This block closes the end of a test rover's hollow bogie beam and holds the two flat arms that carry a steered leg. Datum: centre of the arms' screw pattern, x outward along the beam, z up.

- The arms, 42 mm wide, lie on faces at z = ±30. Each has four M6 screws on a 22 mm square and two 8 mm dowels, 22 mm apart about the datum.
- At four of the six beam ends the dowels stand across the beam, at the other two along it. One part must serve all.
- The beam's two 2 mm aluminium skins are 35 mm apart inside and end at x = −29. They will be drilled to suit. Between them 70 mm of height is free.
- Nothing may reach beyond x = 25.
- A snagged wheel brings 182 N m in the plane of the skins.
- Sandy yard; 12 a year.

The block has to turn a 182 N m moment into forces that thin skins can bear. I mill it from 6061-T6, 35 mm thick to fill the beam, with a tongue reaching 76 mm inward.

Screws only clamp; dowels carry. One skin gets two 8 mm dowels 36.8 mm apart, the other two 5 mm dowels 34 mm apart. If all bear equally on 2 mm sheet, the stress is 182,000 / (2 × (8 × 36.8 + 5 × 34)) = 196 MPa, which 6061 holes take. Four M5 and three M3 screws hold the skins on.

For the arms I drill four 8 mm dowel holes right through, on a 22 mm circle. Each end uses two of them, across or along the beam, so one part does for all six places. The holes also line the upper arm up with the lower.

The tongue is 42 mm high where the full 60 is not needed, which saves about 60 g. Its inner corners have 8.5 mm radii for a stout cutter.

CAD program (CadQuery, mm):

```python
"""End block."""

import cadquery as cq

PIN_PRESS = -0.02
ARM_W = 42
ARM_Z = 30
ARM_BOLT = 11
ARM_DOWEL = 8
BEAM_CORE = 35
BLOCK_TONGUE, BLOCK_INNER, BLOCK_OUTER = 76, [(x, z) for x in (44, 68) for z in (-14, 14)], [(35, z) for z in (-22, 0, 22)]
BLOCK_DOWEL, BLOCK_DOWELS = 5, [(36, 0), (70, 0)]  # in the skin on the +y side
OUTER_DOWEL, OUTER_DOWELS = 8, [(43, 14), (68, -13)]

top = cq.Workplane("XY", origin=(0, 0, ARM_Z))
bottom = cq.Workplane(cq.Plane(origin=(0, 0, -ARM_Z), xDir=(1, 0, 0), normal=(0, 0, -1)))
outer = cq.Workplane("XZ", origin=(0, -BEAM_CORE / 2, 0))  # local (x, z), facing -y
inner = cq.Workplane("ZX", origin=(0, BEAM_CORE / 2, 0))  # local (z, x), facing +y

# block with a notch above and below the tongue
end = (
    cq.Workplane("XZ")
    .polyline([
        (ARM_W / 2, -ARM_Z), (ARM_W / 2, ARM_Z), (-41, ARM_Z), (-41, 21),
        (-BLOCK_TONGUE, 21), (-BLOCK_TONGUE, -21), (-41, -21), (-41, -ARM_Z),
    ])
    .close()
    .extrude(BEAM_CORE / 2, both=True)
    .edges(cq.selectors.BoxSelector((-42, -1, -22), (-40, 1, 22)))
    .fillet(8.5)
)

# arm bolts and dowels
for side in (top, bottom):
    end = end.copyWorkplane(side).rarray(2 * ARM_BOLT, 2 * ARM_BOLT, 2, 2).hole(6, 17)
end = (
    end.copyWorkplane(top)
    .polarArray(ARM_BOLT, 0, 360, 4)
    .hole(ARM_DOWEL + PIN_PRESS)  # they line up both arms, across the beam or along it
)

# holes across the tongue
end = (
    end.copyWorkplane(outer)
    .pushPoints([(-53, 0)])
    .hole(14)
    .copyWorkplane(outer)
    .pushPoints([(-x, z) for x, z in OUTER_DOWELS])
    .hole(OUTER_DOWEL + PIN_PRESS, 15)
    .copyWorkplane(inner)
    .pushPoints([(z, -x) for x, z in BLOCK_DOWELS])
    .hole(BLOCK_DOWEL + PIN_PRESS, 12)
    .copyWorkplane(inner)
    .pushPoints([(z, -x) for x, z in BLOCK_INNER])
    .hole(5, 14)
    .copyWorkplane(outer)
    .pushPoints([(-x, z) for x, z in BLOCK_OUTER])
    .hole(3, 9)
)

result = end
```
